This is the outboard side of a grab's housing. A jaw swings at each end of the housing, and a hydraulic cylinder pushes one of them.

Datum: midway between the jaw pivots, x along the housing, z up.
- Pivots at (±250, 0). Each takes a welded boss of 65 mm diameter with an 85 mm flange against the inner face.
- Cylinder anchor at (256, 185). Its boss has a 58 mm spigot and a 65 mm shoulder against the outer face.
- Floor plate, 210 mm wide, under z = −80. Roof plate on z = 305.

Welded-in pieces need 0.4 mm of play on the diameter. An 8 mm fillet runs round each boss outside, and a 7 mm one round each flange inside.

Worst load: 275 kN outward at the pivot at x = −250, balanced by the anchor and the other pivot. Ballast and rain. We build 120 a year.

Laser-cut S355 suits a flat, welded plate. Floor and roof set the depth, but the sloping foot leaves 363 mm beside the pivot hole. The pull acts 122 mm below its middle, so the plate is stretched and bent. At 15 mm thick that is 275 kN / 5,440 mm² + 275 kN × 122 mm / 329 cm³ = about 152 MPa.

The ends are set by the bosses. About 33 mm of plate is left beyond each pivot hole. The anchor hole has only 15 mm, but its shoulder and an 8 mm fillet still fit inside the edge. The foot is flat for the width of the floor plate, then rises towards both ends, where the corners are rounded by 38 mm below and 100 mm above.

Holes are 65.4 and 58.4 mm, so the bosses drop in and the fillets carry the load. The outline is symmetrical; only the anchor hole gives the plate a left and a right.

The model, in CadQuery:

```python
"""Outer plate, drawn lying flat: the brief's z is Y here, and the thickness runs along Z."""

import cadquery as cq

PIVOT_X = 250
ANCHOR = (256, 185)  # cylinder's base pin
PLATE_T = 15
PLATE_TOP, PLATE_FOOT = 305, -80
PLATE_UPPER_X, PLATE_UPPER_R = 290, 100
PLATE_LOWER, PLATE_LOWER_R = (319, -41), 38
BELLY_W = 210
WELD_PLAY = 0.4  # a cut hole over what is welded into it
BOSS_D = 65
ANCHOR_SPIGOT_D = 58
PIVOT_A, PIVOT_B = (-PIVOT_X, 0), (PIVOT_X, 0)

right = [(BELLY_W / 2, PLATE_FOOT), PLATE_LOWER, (PLATE_UPPER_X, PLATE_TOP)]
side_outline = right + [(-x, z) for x, z in reversed(right)]

plate = (
    cq.Workplane("XY")
    .polyline(side_outline)
    .close()
    .extrude(PLATE_T)
    .edges("|Z")
    .edges("<X or >X")
    .fillet(PLATE_LOWER_R)
    .edges("|Z")
    .edges(">Y")
    .fillet(PLATE_UPPER_R)
)

plate = (
    plate.faces(">Z")
    .workplane(origin=(0, 0, PLATE_T))
    .pushPoints([PIVOT_A, PIVOT_B])
    .hole(BOSS_D + WELD_PLAY)
    .faces(">Z")
    .workplane(origin=(0, 0, PLATE_T))
    .pushPoints([ANCHOR])
    .hole(ANCHOR_SPIGOT_D + WELD_PLAY)
)

result = plate
```
